- Takes a servo motor's torque into a cycloidal reducer.
- Datum: the motor's flange face; distances run toward the reducer.
- Shaft: 35 diameter, ending at 79, with a 10 × 8 key standing 3 proud and an M8 thread in its end. A shaft shoulder lies at 4.
- Three crank gears of module 1 and 72 teeth, 20° pressure angle, stand evenly on a 45 radius, from 133.5 to 143.5.
- On the way the gear passes a 50 mm hole, from 113 to 131. It is fitted to the motor first and goes in with it.
- Torque 9 N·m rated and 23.5 N·m peak, at up to 2,800 rpm, reversing, in grease.
- 300 a year.

A crank circle of 45 mm radius with 72-tooth wheels leaves 18 teeth for this gear: (18 + 72)/2 = 45. Its tips are only 20 mm across, smaller than the 35 mm shaft, so the gear can't sit on the shaft. It has to stand out beyond the shaft's end, in one piece with a hub.

The hub is 54 mm across and covers 73 mm of shaft, with at least 5.5 mm of steel outside the keyway. An M8 draw bolt through the gear's 9 mm bore pulls it against the shaft's end. The neck behind the teeth is 15 mm across, just below the 15.5 mm root, so the hob runs out freely. At peak torque it sees 23,500 × 7.5/4,326 = 41 MPa in shear.

Each mesh carries 23.5/0.009/3 = 870 N at peak, or 870/(10 × 1 × 0.31) = 280 MPa at the tooth root. I use 16MnCr5, turned and hobbed, with only the teeth case-hardened. The teeth are 14 mm wide and overlap the crank gears at both ends. A relief at the bottom of the bore gives the keyway tool room for chips. The bore is ground last.

CAD program (FreeCAD, mm):

```python
"""Input gear. The motor's flange face lies at z = 334, and z falls toward the reducer."""

import math
import FreeCAD as App
import Part
from FreeCAD import Vector

CLEAR = {3: 3.4, 4: 4.5, 5: 5.5, 6: 6.6, 8: 9, 10: 11, 12: 13.5}
PLATE_X = 334
TILT_SHAFT_D = 35
TILT_SHAFT_X = PLATE_X - 79
SUN_MODULE = 1
SUN_TEETH = 18
SUN_X, SUN_WIDTH, SUN_HUB_X, SUN_KEY = 190, 14, 328, 10
BACKLASH = 0.06  # of the module


def rounding(corner, before, after, radius):
    """Start, middle and end of the arc that rounds a corner between two points."""
    back, on = (before - corner).normalize(), (after - corner).normalize()
    half = back.getAngle(on) / 2
    leg = radius / math.tan(half)
    middle = corner + (back + on).normalize() * (radius / math.sin(half) - radius)
    return corner + back * leg, middle, corner + on * leg


def tan(degrees):
    return math.tan(math.radians(degrees))


def gear_outline(module, teeth):
    """Involute teeth of 20 degrees, the first on +x."""
    pitch = module * teeth / 2
    base, tip, root = pitch * math.cos(math.radians(20)), pitch + module, pitch - 1.25 * module

    def half(r):
        pressure = math.acos(min(base / r, 1))
        return (math.pi / 2 - BACKLASH) / teeth + tan(20) - math.radians(20) - math.tan(pressure) + pressure

    def at(r, angle):
        return Vector(r * math.cos(angle), r * math.sin(angle), 0)

    step, edges = 2 * math.pi / teeth, []
    radii = (base, (base + tip) / 2, tip)
    for a in (k * step for k in range(teeth)):
        rising = [at(r, a - half(r)) for r in radii]
        falling = [at(r, a + half(r)) for r in reversed(radii)]
        following = at(base, a + step - half(base))
        root_start, root_end = at(root, a + half(base)), at(root, a + step - half(base))
        first = rounding(root_start, falling[2], root_end, 0.38 * module)
        second = rounding(root_end, root_start, following, 0.38 * module)
        edges += [
            Part.Arc(*rising).toShape(),
            Part.LineSegment(rising[2], falling[0]).toShape(),
            Part.Arc(*falling).toShape(),
            Part.LineSegment(falling[2], first[0]).toShape(),
            Part.Arc(*first).toShape(),
            Part.LineSegment(first[2], second[0]).toShape(),
            Part.Arc(*second).toShape(),
            Part.LineSegment(second[2], following).toShape(),
        ]
    return Part.Face(Part.Wire(edges))


def tooth_gaps(module, teeth, z0, z1):
    """The tooth gaps to cut from a blank between z0 and z1."""
    core = gear_outline(module, teeth).extrude(Vector(0, 0, z1 - z0))
    core.translate(Vector(0, 0, z0))
    return Part.makeCylinder(module * (teeth / 2 + 2), z1 - z0, Vector(0, 0, z0)).cut(core)


SUN_TIP_R, SUN_NECK_R, SUN_KEY_R = SUN_MODULE * (SUN_TEETH / 2 + 1), 7.5, TILT_SHAFT_D / 2 + 3.3
# corners (radius, z)
INPUT_GEAR_SECTION = [(CLEAR[8] / 2, SUN_X), (SUN_TIP_R - 0.5, SUN_X), (SUN_TIP_R, SUN_X + 0.5),
                      (SUN_TIP_R, SUN_X + SUN_WIDTH), (SUN_NECK_R, SUN_X + SUN_WIDTH + 5), (SUN_NECK_R, SUN_X + 30),
                      (13, SUN_X + 40), (13, TILT_SHAFT_X - 20), (27, TILT_SHAFT_X - 10),
                      (27, SUN_HUB_X - 1), (27 - 1, SUN_HUB_X),
                      (TILT_SHAFT_D / 2 + 1, SUN_HUB_X), (TILT_SHAFT_D / 2, SUN_HUB_X - 1),
                      (TILT_SHAFT_D / 2, TILT_SHAFT_X), (CLEAR[8] / 2, TILT_SHAFT_X)]
SUN_RELIEF = (SUN_KEY_R + 0.7, TILT_SHAFT_X + 1, TILT_SHAFT_X + 8)  # chip room for the keyway

points = [Vector(r, 0, z) for r, z in INPUT_GEAR_SECTION]
section = Part.Face(Part.makePolygon(points + points[:1]))
gear = section.revolve(Vector(0, 0, 0), Vector(0, 0, 1), 360)

relief_r, relief_z0, relief_z1 = SUN_RELIEF
gear = gear.cut(Part.makeCylinder(relief_r, relief_z1 - relief_z0, Vector(0, 0, relief_z0)))
gear = gear.cut(Part.makeBox(SUN_KEY_R, SUN_KEY, SUN_HUB_X - relief_z1, Vector(0, -SUN_KEY / 2, relief_z1)))
gear = gear.cut(tooth_gaps(SUN_MODULE, SUN_TEETH, SUN_X, SUN_X + SUN_WIDTH + 5))

result = gear.removeSplitter()
Part.show(result)
```
